- This piece closes a toy robot's right thigh on the side toward the other leg.
- Positions are from the hip axis at the leg's seam plane.
- Outer half: its hip peg, 4.7 mm across, passes through a fixed tongue and ends 5 mm beyond the seam on this side. Its two screw posts, 5.2 mm, end 1 mm beyond the seam: 5 mm behind and 25 mm below the axis, and 46.3 mm behind and 15 mm below. Screws are 2.6 × 8 mm.
- Tongue: 2 mm thick on this side of the seam round the peg.
- Shin: a fork with a 4.1 mm upright slot, 6.3 to 8.3 mm from the seam, 6 mm behind and 39.5 mm below.
- The shin's collar stands in the thigh's lower end, up to 18.8 mm from the seam. The leg's links and a fixed skirt hang through the thigh's open top, up to 19 mm from the seam.
- The belly's underside is 11.3 mm above the axis, and ends at the torso's upright back, 47 mm behind the axis. The thigh swings under the belly, 11° each way.
- A guard between the legs stands 22.2 mm from the seam.
- The load is a child's grip. 100,000 are needed a year.

At 11° of swing, a point 50 mm behind the hip rises by 50 × sin 11° = 9.5 mm. A level top edge close under the belly would strike it. So the side wall's top falls toward the rear, to 1.2 mm above the axis. It then comes up to about 10.8 mm, still under the belly's 11.3 mm. The rear wall keeps its top 9.8 mm above the axis, for it rises behind the torso: its foremost edge, at the corner where the side wall's cut ends, is 50.8 mm behind the axis and swings to 50.8 × cos 11° − 9.8 × sin 11° = 48 mm, 1 mm clear of the torso's back.

The rest is an ABS half-shell, 1.8 mm thick and 21.5 mm deep, which leaves 0.7 mm to the guard. It parts on the seam.

A 7.6 mm boss reaches to 2.2 mm from the seam and takes the end of the hip peg, so the peg is held on both sides of the tongue. The knee pin is 3.8 mm at its tip, for the 4.1 mm fork. Both screws enter here, where the other leg hides them. Their heads lie in 5.8 mm wells on 1.8 mm floors, and the wells' ends fit over the tips of the posts. The rear well stands close to the wall, so I fill the gap between them.

The part in FreeCAD (millimetres):

```python
"""Right thigh inner. The origin is on the floor, in the seam plane: the hip axis is at y = -27, z = 123, and +y is to the rear. Drawn for the left leg, then mirrored."""

import math
import FreeCAD as App
import Part
from FreeCAD import Vector

WALL, RIB = 1.8, 1.1
DRAFT, PIN_DRAFT = 1, 0.6
LAP, REVEAL = 1.2, 0.3  # the lip of a seam, and the line that it leaves outside
PLAY = 0.2  # on the diameter of a moulded pivot
SCREW_HOLE = 2.9
POST_D, WELL_D, WELL_BORE, WELL_FLOOR, SPIGOT = 5.2, 8.2, 5.8, 1.8, 0.8
PIVOT_D = 5
LEG_HALF = 21.5
THIGH, THIGH_TOP = [(-31.4, 141), (-35.3, 113, 6), (-28.8, 76.5, 3.2), (23.5, 78.7, 3.2), (27.5, 141)], 132.8  # y, z, radius; open at the top
THIGH_OPENING = (-29, 25)  # y of the opening
COVER_EDGE, THIGH_BEVEL = 2.4, 4.6
NOTCH_X, NOTCH_Z = 6.5, 116.5
HIP, HIP_BOSS, KNEE, KNEE_PIN, KNEE_LUG = (-27, 123), 7.6, (-21, 83.5), 4, (6.3, 8.3)
HIP_TONGUE_X = 3.5
THIGH_SCREWS = [(-22, 98), (19.3, 108)]
SHIN_COLLAR_X, SHIN_COLLAR = 18.8, [(-15, 72.8), (20.6, 72.8), (20.6, 85, 1), (-15, 80.5, 1)]


def outline(corners, axis, at, inset=0):
    """A wire square to an axis, with corners (u, v) or (u, v, radius), drawn smaller all round by inset (corners counter-clockwise)."""
    def place(p):
        return Vector(at, p.x, p.y) if axis == "x" else Vector(p.x, p.y, at)

    points = [Vector(c[0], c[1], 0) for c in corners]
    bends = []
    for k, corner in enumerate(corners):
        a = (points[k] - points[k - 1]).normalize()
        b = (points[(k + 1) % len(points)] - points[k]).normalize()
        p = points[k] + Vector(0, 0, 1).cross(a + b) * (inset / (1 + a.dot(b)))
        if len(corner) == 3:
            radius, half_turn = corner[2] - inset, a.getAngle(b) / 2
            reach = radius * math.tan(half_turn)
            middle = p + (b - a).normalize() * (radius / math.cos(half_turn) - radius)
            bends.append([place(p - a * reach), place(middle), place(p + b * reach)])
        else:
            bends.append([place(p)])
    edges = []
    for k, bend in enumerate(bends):
        edges.append(Part.LineSegment(bends[k - 1][-1], bend[0]).toShape())
        if len(bend) == 3:
            edges.append(Part.Arc(*bend).toShape())
    return Part.Wire(edges)


def oblong(u0, u1, v0, v1):
    return [(u0, v0), (u1, v0), (u1, v1), (u0, v1)]


def prism(corners, axis, root, tip, draft=0, inset=0):
    """An outline drawn along an axis from root to tip, narrowing by the draft."""
    start = outline(corners, axis, root, inset)
    if not draft:
        way = Vector(1, 0, 0) if axis == "x" else Vector(0, 0, 1)
        return Part.Face(start).extrude(way * (tip - root))
    narrowing = abs(tip - root) * math.tan(math.radians(draft))
    return Part.makeLoft([start, outline(corners, axis, tip, inset + narrowing)], True, True)


def peg(d, root, tip, uv, draft=PIN_DRAFT, lead=0):
    """A round peg or core pin along x, d at its tip and thicker toward its root, with a lead-in chamfer."""
    length = abs(tip - root)
    way = Vector(math.copysign(1, tip - root), 0, 0)
    start = Vector(root, *uv)
    foot = d / 2 + length * math.tan(math.radians(draft))
    pin = Part.makeCone(foot, d / 2, length - lead, start, way)
    if lead:
        pin = pin.fuse(Part.makeCone(d / 2, d / 2 - lead, lead, start + way * (length - lead), way))
    return pin


def bore(d, start, end, uv):
    return Part.makeCylinder(d / 2, abs(end - start), Vector(start, *uv), Vector(math.copysign(1, end - start), 0, 0))


def rib(u0, u1, v0, v1, root, tip):
    """A rib along the pull, of the given section at its tip."""
    grow = abs(tip - root) * math.tan(math.radians(PIN_DRAFT))
    return prism(oblong(u0, u1, v0, v1), "x", root, tip, PIN_DRAFT, -grow)


def seam_plug(body, to):
    """A body's face in the plane of its seam, drawn out along x."""
    face = [f for f in body.Faces if abs(f.CenterOfMass.x) < 0.01][0]
    return face.extrude(Vector(to, 0, 0))


def half_shell():
    """The hollow half on the inner side of the seam, with the rebate that takes the lip."""
    shell = thigh_body().cut(thigh_body(WALL))
    shell = shell.cut(seam_plug(thigh_body(WALL / 2), -LAP))
    return shell.cut(Part.makeBox(20, 200, 200, Vector(-REVEAL, -100, 0)))


def well(root, meet, uv):
    """The tube in which a screw's head lies; its end takes the tip of the post."""
    way = math.copysign(1, meet - root)
    return peg(WELL_D, root, meet + way * SPIGOT, uv).cut(peg(POST_D + PLAY / 2, meet + way * 2, meet, uv, draft=5))


def well_bore(outside, meet, uv):
    """The room for a screw's head and the driver, and the hole for its shank."""
    way = math.copysign(1, meet - outside)
    return peg(WELL_BORE, outside, meet - way * WELL_FLOOR, uv).fuse(bore(SCREW_HOLE, outside, meet, uv))


def thigh_body(inset=0):
    front = min(c[0] for c in THIGH)
    body = prism(THIGH, "x", 0, inset - LEG_HALF, DRAFT, inset)
    side_wall = min(body.Faces, key=lambda f: f.CenterOfMass.x)
    body = body.makeFillet(max(COVER_EDGE - inset, 0.4), side_wall.Edges)
    corner = LEG_HALF - THIGH_BEVEL - inset * math.sqrt(2)
    body = body.cut(prism([(2 - corner, front - 2), (-corner - 12, front - 2), (-corner - 12, front + 12)], "z", 70, 150))
    body = body.cut(rib(-50, 50, THIGH_TOP - inset, 160, -30, 0)).removeSplitter()
    if not inset:
        top = max(body.Faces, key=lambda f: f.CenterOfMass.z)
        body = body.makeFillet(0.9, [e for e in top.Edges if abs(e.CenterOfMass.x) > 1])
    return body


def tie(at, wall, root, tip):
    """Fills the narrow gap between a well and the wall beside it."""
    return rib(at[0], wall, at[1] - WELL_D / 2 + 0.6, at[1] + WELL_D / 2 - 0.6, root, tip)


COVER_ROOT = LEG_HALF - WALL + 0.4  # bosses start inside the side wall
THIGH_MEET = -1


def thigh_notches():
    """For the hip tongue, for the shin's collar and knee lugs, and at the top for links and skirt."""
    (front, rear), wide = THIGH_OPENING, LEG_HALF - WALL - 0.3
    opening = [(2, front - 0.2), (6 - wide, front), (-wide, front + 6), (-wide, rear - 0.4), (2, rear)]
    return [
        rib(-40, HIP[0] - 2, NOTCH_Z + 0.1, THIGH_TOP + 3, 2, -NOTCH_X),
        rib(KNEE[0] - 5.5, SHIN_COLLAR[1][0] + 0.7, 72, 81.5, 2, -SHIN_COLLAR_X - 0.5),
        prism(opening, "z", THIGH_TOP - 3, THIGH_TOP + 3),
    ]


def thigh_half():
    half = half_shell()
    for notch in thigh_notches():
        half = half.cut(notch)
    half = half.cut(rib(-40, HIP[0], NOTCH_Z - 2, NOTCH_Z + 1, 2, -REVEAL / 2))
    sill = rib(-40, HIP[0] - 1, NOTCH_Z - RIB, NOTCH_Z, -COVER_ROOT, -REVEAL / 2).common(thigh_body(WALL / 3))  # sill of the notch
    half = half.fuse(sill).removeSplitter()
    half = half.fuse(peg(HIP_BOSS, -COVER_ROOT, 1.3 - HIP_TONGUE_X, HIP))
    half = half.fuse(peg(KNEE_PIN - 0.2, -COVER_ROOT, 2 - KNEE_LUG[0], KNEE, lead=0.4))
    return half.removeSplitter()


def thigh_bores():
    return [well_bore(-LEG_HALF - 1, THIGH_MEET, at) for at in THIGH_SCREWS]


def thigh_relief():
    """The inner wall falls toward the rear, to swing under the belly."""
    return prism([(HIP[0], THIGH_TOP + 2), (HIP[0], THIGH_TOP - 0.3), (23.2, 124.2, 2), (24, THIGH_TOP + 2)], "x", -LEG_HALF - 1, 3.5 - LEG_HALF)


def make_left_thigh_inner():
    half = thigh_half()
    for at in THIGH_SCREWS:
        half = half.fuse(well(-COVER_ROOT, THIGH_MEET, at))
    half = half.removeSplitter()
    half = half.fuse(tie(THIGH_SCREWS[1], 30, -COVER_ROOT, -LAP - 0.2).common(thigh_body(WALL / 2))).removeSplitter()
    for tool in [*thigh_bores(), thigh_relief(), peg(PIVOT_D - 0.45, 0, WALL - LEG_HALF, HIP)]:
        half = half.cut(tool)
    return half.removeSplitter()


piece = make_left_thigh_inner()

result = piece.mirror(Vector(0, 0, 0), Vector(1, 0, 0))
Part.show(result)
```
